In the quick coupler of a breaker, two side plates of wear steel stand 210 apart, each 25 thick. We need a cross piece between them that keeps them from racking.

Take the tilt pin as datum, forward and up. The tool's two 65 mm pins cross the coupler 277 forward, one 20 below and one 310 above the datum. A hook closes round the upper pin, with an outside radius of 84 about it, and can travel about 18 mm further down and back as it wears. Behind, a lock cylinder of 70 diameter leans from 158 forward, 3 below, to 35 forward, 335 above. Stay clear of all of these.

If the chisel jams, the boom can twist the coupler with 20 kN·m about its long axis. Count on nothing else to take it. 20 a year, shaken hard.

Twisted with 20 kN·m, the side plates, 235 between centres, try to slide past each other up and down with 85 kN. A plate set across the coupler resists that on edge, where it is stiffest.

I make it a plain S355 rectangle, 210 by 150 and 20 thick, laser-cut and welded to both sides. Shear is 85,000 / (150 × 20) = 28 MPa. Bending at the welds is 85,000 × 105 / (20 × 150² / 6) = 119 MPa. Both sums need welds through the whole 20 mm, so the two ends are ground to a bevel from both faces first. Plain fillets with a 7 mm throat on each face would bear 85,000 × 105 / (14 × 150² / 6) = 170 MPa, too much for a root that is shaken hard.

It stands 225 to 245 forward and 50 to 200 up, in the free space between pins, hook and cylinder. Its upper edge is 30 from the closed hook and still about 13 when the hook has worn to its limit. The lower tool pin is 44 away. S355 welds to the wear steel more readily than a second hard plate would, and nothing rubs on this piece.

CAD program (FreeCAD, mm):

```python
"""Coupler tie, drawn lying flat: x runs across from the coupler's middle, y up from the tilt pin, and z back from the front face, which stands 245 forward of that pin."""

import FreeCAD as App
import Part
from FreeCAD import Vector

COUPLER_Y = 105


def panel(x0, x1, y0, y1, t):
    return Part.makeBox(x1 - x0, y1 - y0, t, Vector(x0, y0, 0))


def make_coupler_tie():
    return panel(-COUPLER_Y, COUPLER_Y, 50, 200, 20)


result = make_coupler_tie()
Part.show(result)
```
